Positioning antennas on our field robot should see as much sky as they can. Each stands on a post, and each post on a horizontal steel bracket, 6 mm thick with a Ø9 hole, through which an M8 × 16 screw comes up from below. The antenna is 138 mm across, weighs 0.4 kg, and has a flat Ø34 underside with an M8 stud 12 mm long. Its dome rises 59 mm above that underside. One antenna reaches under the corner of a box whose floor is 156 mm above the bracket's top, so post and antenna together must stay below that, with a finger's width to spare. Branches may snag the antenna with 50 N sideways. Make ten a year, for outdoor use.

Height is the point, and the box limits it: 156 − 59 leaves 97 mm. A post of 84 mm keeps 13 mm free above the dome.

A plain round bar is enough. At Ø18, a 50 N snag about 110 mm up gives 5.5 N m, or 10 MPa in the bar where it is drilled for M8. The ends are faced square, since they set the antenna level, and lightly chamfered. Each end has an M8 thread 20 mm deep. That takes the 12 mm stud, and the 10 mm of screw that comes through the bracket, without bottoming. 6061-T6 does not rust and turns quickly. With both ends alike, the post cannot be fitted the wrong way up.

The part in CadQuery (millimetres):

```python
"""Antenna post."""

import cadquery as cq

LEAD = 0.5  # chamfer round both ends of the bar
ANTENNA_POST = (18, 84)

d, length = ANTENNA_POST
post = (
    cq.Workplane("XY")
    .circle(d / 2)
    .extrude(length)
    .edges("%CIRCLE")
    .chamfer(LEAD)
    .faces(">Z")
    .workplane()
    .hole(8, 20)
    .faces("<Z")
    .workplane()
    .hole(8, 20)
)

result = post
```
